- Terminal that carries motor current from a winding to a circuit board.
- Datum: the face of a plastic boss, distances away from the stator.
- Boss: socket 0.99 mm wide and 2 mm deep; the pin is pressed in and must stop at the face.
- Winding: two wire ends are wrapped and soldered between 0.7 and 2.2 mm.
- Board: from 3.9 to 4.9 mm, hole 1.2 mm, soldered on the far side. A plastic guide hole of 1.2 mm lies just before it.
- Current: 2.3 A at most.
- 1.5 million a year, three to a motor.

Solderability and a cheap blow in a heading machine settle this one: tinned C260 brass wire, 1 mm across. At 2.3 A that is 2.9 A/mm², low for a pin this short.

A collar 1.6 mm across and 0.4 mm thick is there to stop the pin on the boss, so that all three reach the board equally far. It ends 0.3 mm before the wrapped wire. Above it, 1.8 mm stands in the socket and leaves 0.2 mm free at the bottom.

An end of the full 2 mm would have no such room: a pin slightly long or a socket slightly shallow would stop it there, with the collar off the boss. A knurl of twelve ridges, 1.05 mm over the crests, gives 0.06 mm of grip. A smooth pin would have 0.01 mm, which is less than the scatter of a moulded hole, and could sit loose while its wires are wrapped.

The other end reaches 6.1 mm from the boss and stands 1.2 mm beyond the board, enough for a solder fillet. Both ends taper by 0.2 mm a side over 0.3 mm, so they find the socket and the 1.2 mm holes.

CAD program (FreeCAD, mm):

```python
"""Phase pin. z = 0 is the boss's face; the socket end points to +z and the board lies toward -z.

Constants ending in _Z are heights in the whole motor. The knurl's ridges are drawn square.
"""

import FreeCAD as App
import Part
from FreeCAD import Vector

FACE_Z = 34  # height of the motor's front face
LEAD_IN = 0.3
SCREW_ENTRY, SCREW_CLEAR = 4, 0.5  # depth kept free behind that face for the motor's mounting screws, and their gap to the winding
LAMINATIONS, LAMINATION_T = 12, 0.5  # stacked to height within half a sheet
STACK_H = LAMINATIONS * LAMINATION_T
CAP_T = 0.6
CHEEK_H = 2.6
COIL_BUILD = 1.9
STATOR_SEAT_DEPTH = SCREW_ENTRY + SCREW_CLEAR + COIL_BUILD + CAP_T
STACK_TOP = FACE_Z - STATOR_SEAT_DEPTH
STACK_Z = STACK_TOP - STACK_H
PIN_D = 1
SOCKET_ROOM = 0.2  # free at the socket's bottom, so that the collar stops the pin
PIN_SEAT = CHEEK_H - CAP_T - SOCKET_ROOM
KNURL_D, KNURL_W, KNURL_L, KNURL_RIDGES = 1.05, 0.1, 1, 12  # over the crests; each ridge's width and length; how many
PIN_COLLAR_D = 1.6
PIN_COLLAR_H = 0.4
PIN_Z = STACK_Z - CHEEK_H
BOARD_Z = 13.5
LEAD_TAIL = 1.2


def half_section(points):
    """A face of (radius, z) points, ready to revolve."""
    corners = [Vector(r, 0, z) for r, z in points]
    return Part.Face(Part.makePolygon(corners + corners[:1]))


def pin_points():
    r, collar, tip, point = PIN_D / 2, PIN_COLLAR_D / 2, BOARD_Z - LEAD_TAIL - PIN_Z, PIN_D / 5
    return [(0, tip), (r - point, tip), (r, tip + LEAD_IN), (r, -PIN_COLLAR_H), (collar, -PIN_COLLAR_H), (collar, 0),
            (r, 0), (r, PIN_SEAT - LEAD_IN), (r - point, PIN_SEAT), (0, PIN_SEAT)]


pin = half_section(pin_points()).revolve(Vector(0, 0, 0), Vector(0, 0, 1), 360)

ridge_t = KNURL_D - PIN_D
ridge = Part.makeBox(ridge_t, KNURL_W, KNURL_L,
                     Vector(PIN_D / 2 - ridge_t / 2, -KNURL_W / 2, LEAD_IN))  # clear of collar and taper
ridges = [ridge.rotated(Vector(0, 0, 0), Vector(0, 0, 1), i * 360 / KNURL_RIDGES) for i in range(KNURL_RIDGES)]

result = pin.fuse(ridges).removeSplitter()
Part.show(result)
```
